Each shoulder drive of a delta robot hangs from a base plate whose underside is 90 mm above the shoulder's axis. The holder takes a reducer with a 110 mm pilot, a 145 mm flange and eight M5 screws on 135 mm; its near face lies 9 mm behind the output face, and the reducer's flange seats 49 mm behind it. Two arm buffers on M10 screws sit 75 mm from the axis, 78° above and 127° below the arm's level line, and a 6 mm gauge pin passes through, 79 mm out and 20 mm up, into the arm's hub. The drive weighs 13 kg, centred about 200 mm behind the output face, and turns with up to 200 N m; 90 holders are needed a year.

The bore, its seat and the top edge must be true to each other, because they set the arm's axis. I mill the bracket from 6061-T6 plate, with bore, seat and outline in one set-up; 90 a year wouldn't repay a casting pattern and the machining after it.

The gap between the faces makes it 40 mm thick. That gives the pilot a long seat, and leaves 15 mm of metal on each side of the threads in the top edge. The outline is a half round of 88 mm radius below a square top, which keeps 33 mm of metal round the bore.

Two M10 threads, 130 mm apart, hold it to the base plate. The peak torque loads them with 200 / 0.13 = 1,540 N. The drive's overhang adds 130 × 0.17 = 22 N m, or about 550 N each over the 20 mm to the edge. Two 8 mm dowel holes between them fix the position, so a bracket can come off and go back without new alignment.

CAD program (FreeCAD, mm):

```python
"""Drive bracket. The shoulder's axis is z, y points up and the level arm along x; z = 0 is the near face, 9 mm behind the output face."""

import FreeCAD as App
import Part
from FreeCAD import Vector
from math import cos, radians, sin, tan

UP = Vector(0, 0, 1)
DOWN = Vector(0, 0, -1)
FRONT = Vector(0, -1, 0)
PITCH = {3: 0.5, 4: 0.7, 5: 0.8, 6: 1, 8: 1.25, 10: 1.5, 12: 1.75, 16: 2, 20: 2.5}
TAP_DRILL = {3: 2.5, 4: 3.3, 5: 4.2, 6: 5, 8: 6.8, 10: 8.5, 12: 10.2, 16: 14, 20: 17.5}


def ring(radius, count, first=0, z=0):
    """Points evenly spaced round the z axis."""
    return [(radius * cos(radians(first + 360 * k / count)), radius * sin(radians(first + 360 * k / count)), z) for k in range(count)]


def grid(xs, ys, zs):
    return [(x, y, z) for x in xs for y in ys for z in zs]


def both(size):
    return (-size, size)


ARM_UP = 40
ARM_DOWN = 85
BRACKET_R = 88
BRACKET_TOP = 90
BRACKET_T = 40
BRACKET_BOLT = 65
BRACKET_DOWEL = 35
BUFFER_R = 75
BUFFER_ANGLES = (ARM_UP + 38, -ARM_DOWN - 42)
MASTER_D, MASTER_AT = 6, (79, 20)  # a gauge pin through the bracket into the hub sets the encoder's zero, with the arm level
REDUCER_PILOT = 110
REDUCER_BOLTS = ring(67.5, 8, 22.5)


def holes(d, depth, points, way=UP):
    return [Part.makeCylinder(d / 2, depth, Vector(*p), way) for p in points]


def blind(d, depth, points, way=UP):
    """Drilled holes that end in the drill's point."""
    drills = []
    for p in points:
        shank = Part.makeCylinder(d / 2, depth, Vector(*p), way)
        tip = Part.makeCone(d / 2, 0, d / 2 / tan(radians(59)), Vector(*p) + way * depth, way)
        drills.append(shank.fuse(tip))
    return drills


def tapped(size, depth, points, way=UP):
    """Blind threads, drilled two pitches deeper."""
    return holes(size, depth, points, way) + blind(TAP_DRILL[size], depth + 2 * PITCH[size], points, way)


def raised(points, z):
    return [(p[0], p[1], z) for p in points]


def buffer_places():
    return [(BUFFER_R * cos(radians(a)), BUFFER_R * sin(radians(a)), 0) for a in BUFFER_ANGLES]


r = BRACKET_R
arc = Part.Arc(Vector(-r, 0, 0), Vector(0, -r, 0), Vector(r, 0, 0)).toShape()
sides = Part.makePolygon([Vector(r, 0, 0), Vector(r, BRACKET_TOP, 0), Vector(-r, BRACKET_TOP, 0), Vector(-r, 0, 0)])
part = Part.Face(Part.Wire([arc] + sides.Edges)).extrude(Vector(0, 0, BRACKET_T))
part = part.cut(holes(REDUCER_PILOT, BRACKET_T, [(0, 0, 0)]))
rim = [
    e for e in part.Edges
    if isinstance(e.Curve, Part.Circle) and e.Curve.Radius < r - 1 and e.CenterOfMass.z > BRACKET_T - 0.01
]
part = part.makeChamfer(0.8, rim)
part = part.cut(tapped(5, 14, raised(REDUCER_BOLTS, BRACKET_T), DOWN))
part = part.cut(tapped(10, 23, buffer_places()))
part = part.cut(holes(MASTER_D, BRACKET_T, raised([MASTER_AT], 0)))
part = part.cut(tapped(10, 20, grid(both(BRACKET_BOLT), [BRACKET_TOP], [BRACKET_T / 2]), FRONT))
part = part.cut(blind(8, 13, grid(both(BRACKET_DOWEL), [BRACKET_TOP], [BRACKET_T / 2]), FRONT))

result = part.removeSplitter()
Part.show(result)
```
